- One-way valve in an air fitting, in the ring-shaped gap between a fixed stem and the housing that turns on it.
- Datum: underside of the stem's upper land; distances measured downward.
- Stem: groove 4.5 mm across from 0 to 1.5. The land above is 6.5 mm across, the shoulder below 5.3 mm.
- Housing: 7.0 mm bore from 0.2 downward; above that it widens in a long cone. The housing is pushed on over the seal.
- Air flowing down must pass at under 0.05 MPa. Air pushing up, at up to 1.33 MPa, must be stopped: with the full 1.0 MPa behind the cylinder's piston (113 mm²), the throttled air on its rod side (85 mm²) rises to 1.0 × 113/85.
- To reach its groove, the seal is stretched over a 6.8 mm land.
- Greased; 5 to 50 °C.
- 125,000 a year.

A skirt that points downward does both jobs. Air from above folds it inward; air from below spreads it against the housing.

The skirt's edge is 7.4 mm across when free, so it presses on the 7.0 mm bore by 0.2 mm a side. Between skirt and hub there is a 0.4 mm gap at the edge when free, and about 0.2 mm of it is left in the bore for folding. Nitrile of 50 Shore A should let it open at about 0.03 MPa, an estimate to be tested. It also takes the 55% stretch over the land.

The hub has a 4.4 mm bore, slightly tight on the stem, and is 1.4 mm long in the 1.5 mm groove. The heel is 6.6 mm across. The stem's land backs it against pressure from below, and 0.2 mm remains all round for the incoming air.

Beyond the sealing edge the skirt tapers back to 6.3 mm. The mould parts there, clear of the edge.

CAD program (build123d, mm):

```python
"""Check seal."""

from build123d import *

CHECK_BORE, CHECK_HUB_D, CHECK_HUB, CHECK_HEEL_D, CHECK_HEEL, CHECK_WEB = 4.4, 5.4, 1.4, 6.6, 0.5, 0.7
SKIRT_ROOT_D, SKIRT_D, SKIRT_AT, SKIRT_END_D, SKIRT_END = 5.9, 7.4, 1.3, 6.3, 1.5  # 50 Shore A, folds at 0.03 MPa


def half_section(*points):
    """The section of a round piece about Z, from (diameter, z) points."""
    with BuildSketch(Plane.XZ) as section:
        with BuildLine():
            Polyline(*[(d / 2, z) for d, z in points], close=True)
        make_face()
    return section.sketch


def skirt_outline():
    """The check seal's outside, from its heel over the edge that lies on the housing to its end."""
    return [(CHECK_HEEL_D, 0), (CHECK_HEEL_D, -CHECK_HEEL), (SKIRT_D, -SKIRT_AT), (SKIRT_END_D, -SKIRT_END)]


with BuildPart() as seal:
    revolve(half_section(
        (CHECK_BORE, 0), *skirt_outline(), (SKIRT_ROOT_D, -CHECK_WEB), (CHECK_HUB_D, -CHECK_WEB),
        (CHECK_HUB_D, -CHECK_HUB), (CHECK_BORE, -CHECK_HUB)), Axis.Z)

result = seal.part
```
